In small parallel-jaw pliers, a cross pin in each handle steers the tail of a jaw. The jaw's slot slides along the pin at every squeeze.

Measured from the midplane of the handle's fork:

- Cheeks from 3.215 to 4.715 mm on each side, with 3.5 mm holes in line.
- Between them, a hardened steel jaw 6.35 mm thick with a straight slot 3.5 mm wide. It slides 6.7 mm.
- The pin must hold the cheeks at this spacing and never come loose.

Side load from the slot: up to 475 N in normal use and 950 N at proof. The joint sees sweat and a little oil. The pliers need 40,000 pins a year.

The slot's flat side touches a round pin along a line, so contact pressure matters more than shear. Shear at proof is only 950 / (2 × 9.3) = 51 MPa. Contact over 6.35 mm is about 1,260 MPa in normal use and 1,790 MPa at proof.

I choose 23MnB4 and harden the shank to about 34 HRC. I estimate first yield in contact at 1,600 MPa, so normal use is covered, but a full proof load may leave a faint flat.

The shank is 3.44 mm, 0.06 mm under both slot and holes. One 4.4 mm dome is cold headed. The other end stays soft and is spun into a 4.2 mm dome at assembly, with a gauge between the cheeks to hold their spacing. Both domes are 1.2 mm high and seat on the outer faces. The rivet is zinc plated.

CAD program (CadQuery, mm):

```python
"""Guide rivet."""

import cadquery as cq

jaw_thick = 6.35
slot_wide = 3.5
sheet = 1.5
side_play = 0.04  # on each side of the jaw; the rivet draws the fork to it
fork_wide = jaw_thick + 2 * (side_play + sheet)
fork_out = fork_wide / 2
head_rim = 0.3
hole_play = 0.06  # comes off the pins
guide_d = slot_wide - hole_play
guide_head, guide_tail, guide_head_high = 4.4, 4.2, 1.2


def dome_radius(d):
    high = guide_head_high - head_rim
    return ((d / 2) ** 2 + high**2) / (2 * high)


rim, pole = fork_out + head_rim, fork_out + guide_head_high

result = (
    cq.Workplane("XZ")
    .moveTo(0, pole)
    .radiusArc((guide_head / 2, rim), dome_radius(guide_head))
    .lineTo(guide_head / 2, fork_out)
    .lineTo(guide_d / 2, fork_out)
    .lineTo(guide_d / 2, -fork_out)
    .lineTo(guide_tail / 2, -fork_out)
    .lineTo(guide_tail / 2, -rim)
    .radiusArc((0, -pole), dome_radius(guide_tail))
    .close()
    .revolve(360, (0, 0, 0), (0, 1, 0))
)
```
